The goods compartment of a hotel robot needs a liner that holds 10 kg of food and drink, at least 220 mm wide, 250 deep and 280 high inside, and keeps a spilled litre off the electrics below. With dimensions in mm from the centre of the deck it stands on, door toward -y, the deck offers M4 threads at (±100, ±100), and the roof is at z = 329. Posts, door guides and a motor leave x = ±134 free, wiring begins at y = 153, and a turning door sweeps just outside radius 191, its leaf's lower edge at z = 91; guests load through that door, somebody may push the shut leaf inward, and the yearly need is 2,000.

A liner that must hold liquid should have no seams, so it is one deep ABS cup, injection moulded with 3 mm walls. The deck carries the 10 kg, and the floor only spreads it.

Inside it is 245 mm wide and at least 280 deep. The front follows an arc of 184 mm radius, which uses the room up to the door. The walls lean out 0.6 degrees so that the cup leaves its mould, and still clear posts and wiring at the rim. Corners of 15 mm radius, and 5 mm round the floor, wipe clean.

The front wall stops at z = 99. That makes a basin 96 mm deep and reaches 8 mm above the leaf's lower edge, so it backs the leaf once a push has moved that about 6 mm inward. Above it the mouth is 240 mm wide and opens upward at 3.5 degrees a side, which lets the mould halves shut on each other without scraping. The rim ends 1.5 mm under the roof, so the roof rests on its posts and not on the tub. Four 4.5 mm holes take the screws. They lie at the bottom of the basin, so each screw gets a nylon washer, 0.8 mm thick, under its head to seal its hole; without these a spill would run through to the electrics.

The part in CadQuery (millimetres):

```python
"""Tub."""

from math import radians, sqrt, tan
import cadquery as cq

SIDES = (1, -1)
WALL = 3
SHUT_OFF = 3.5
SILL_Z = 628
PLATE = 3
BASE_T = 4
CHASSIS_Z = 80
CHASSIS_T = 8
CHASSIS_TOP = CHASSIS_Z + CHASSIS_T
PILLAR_L = 117
POST_L = 162
UPPER_POST_L = 329
BASE_DECK_Z = CHASSIS_TOP + PILLAR_L
BASE_TOP = BASE_DECK_Z + BASE_T
SHELF_Z = BASE_TOP + POST_L
SHELF_TOP = SHELF_Z + PLATE
CARGO_DECK_Z = SHELF_TOP + POST_L
CARGO_TOP = CARGO_DECK_Z + PLATE


def grid(centre, dx, dy):
    """The corners of a hole pattern; a pitch of 0 gives a pair."""
    return sorted({(centre[0] + i * dx / 2, centre[1] + j * dy / 2) for i in SIDES for j in SIDES})


CLEAR = {3: 3.4, 3.5: 3.9, 4: 4.5, 5: 5.5, 6: 6.6}  # clearance holes
TUB_W, TUB_BACK, TUB_FRONT_R, TUB_CORNER, TUB_DRAFT, TUB_MOUTH = 245, 143, 184, 15, 0.6, 240
TUB_GAP, TUB_SPLAY = 1.5, 25  # room under the roof; the mouth's edges turn outward by this angle
TUB_H = UPPER_POST_L - TUB_GAP
TUB_SCREWS = grid((0, 0), 200, 200)
TUB_SILL = SILL_Z + 10 - CARGO_TOP  # backs the door against a push
FAR = 600  # larger than the tub


def slope(angle):
    return tan(radians(angle))


def mirrored(half):
    """A whole outline from its right half, which starts on the middle."""
    return [(-p[0], *p[1:]) for p in half[:0:-1]] + list(half)


def tub_body(inset):
    grow = WALL - inset
    width, back = TUB_W + 2 * grow, TUB_BACK + grow
    plan = (
        cq.Sketch()
        .circle(TUB_FRONT_R + grow)
        .push([(0, -150)])
        .rect(width, 300, mode="i")
        .reset()
        .push([(0, back / 2)])
        .rect(width, back)
        .reset()
        .clean()
        .vertices()
        .fillet(TUB_CORNER + grow)
        .reset()
    )
    return (
        cq.Workplane("XY", origin=(0, 0, inset))
        .placeSketch(plan)
        .extrude(TUB_H + 20, taper=-TUB_DRAFT)
        .edges("<Z")
        .fillet(5 + grow)
    )


def tub_mouth():
    """Widens upward round the tub's two front corners."""
    x = TUB_MOUTH / 2
    y = -sqrt((TUB_FRONT_R + WALL / 2)**2 - x**2)
    half = [(0, -FAR), *((x + run, y - run * slope(TUB_SPLAY)) for run in (100, -30))]
    bottom = cq.Wire.makePolygon([cq.Vector(px, py, TUB_SILL) for px, py in mirrored(half)], close=True)
    top = bottom.offset2D(TUB_H * slope(SHUT_OFF), "intersection")[0].moved(cq.Location((0, 0, TUB_H)))
    return cq.Workplane(obj=cq.Solid.makeLoft([bottom, top], True)).edges("<Z").fillet(12)


tub = (
    tub_body(0)
    .cut(tub_body(WALL))
    .intersect(cq.Workplane("XY").box(FAR, FAR, TUB_H, centered=(True, True, False)))
    .cut(tub_mouth())
    .pushPoints(TUB_SCREWS)
    .circle(CLEAR[4] / 2)
    .cutBlind(FAR)
)

result = tub
```
